- Makes the nose of a toy quadcopter look like a camera. Nothing looks through it.
- Sits in an ABS trim ring with a conical seat: 7.0 mm across at the back and 8.2 mm at the front, 1.1 mm deep.
- Behind the seat, a 0.8 mm wall has a 7.0 mm hole. It is centred on the seat where they meet, but runs back at 9° to the seat's axis.
- Nothing may stand out beyond the front of the seat, where it would be scratched in a crash.
- Dry indoor use, with falls from 1.5 m.
- Needed: 200,000 a year.

Since no light has to pass, this is one piece of glossy black ABS instead of a clear lens with a dark backing. It also glues well to the ring.

The edge follows the conical seat with 0.03 mm of room all round. A 0.7 mm spigot of 6.8 mm enters the hole behind and stays inside its 0.8 mm wall. It narrows to 6.5 mm at its end, where the slanting hole has moved 0.11 mm sideways, and so keeps 0.14 mm of room there.

The camera look comes from the face: a 3.8 mm dome in the middle of a dished ring. The dome ends level with the front of the seat, so it is no more exposed than the rim.

The mould parts at the rim. The whole face lies in the fixed half, which is polished. The ejector pins would mark it, so they push on the back, and a curved tunnel gate in their half enters the back too, where its mark is hidden.

The part in CadQuery (millimetres):

```python
"""Lens. A dummy: a dished ring round a dome. It lies in the bezel's cone, with its spigot in the shell."""

import math

import cadquery as cq

LENS_D = 8.2
LENS_Z = 1.1
LENS_BACK_D = 7.0
DOME_D = 3.8
LENS_HOLE_D = 7.0

spigot = LENS_HOLE_D / 2 - 0.1
dome_h = LENS_Z - 0.3
dome_r = ((DOME_D / 2) ** 2 + dome_h**2) / (2 * dome_h)
dome_mid = (DOME_D / 4, LENS_Z - dome_r + math.sqrt(dome_r**2 - (DOME_D / 4) ** 2))

lens = (
    cq.Workplane("XZ")
    .moveTo(0, -0.7)
    .lineTo(spigot - 0.15, -0.7)
    .lineTo(spigot, 0)
    .lineTo(LENS_BACK_D / 2 - 0.03, 0)
    .lineTo(LENS_D / 2 - 0.03, LENS_Z)
    .lineTo(LENS_D / 2 - 0.35, LENS_Z)
    .lineTo(DOME_D / 2, 0.3)
    .threePointArc(dome_mid, (0, LENS_Z))
    .close()
    .revolve(360, (0, 0), (0, 1))
)

result = lens
```
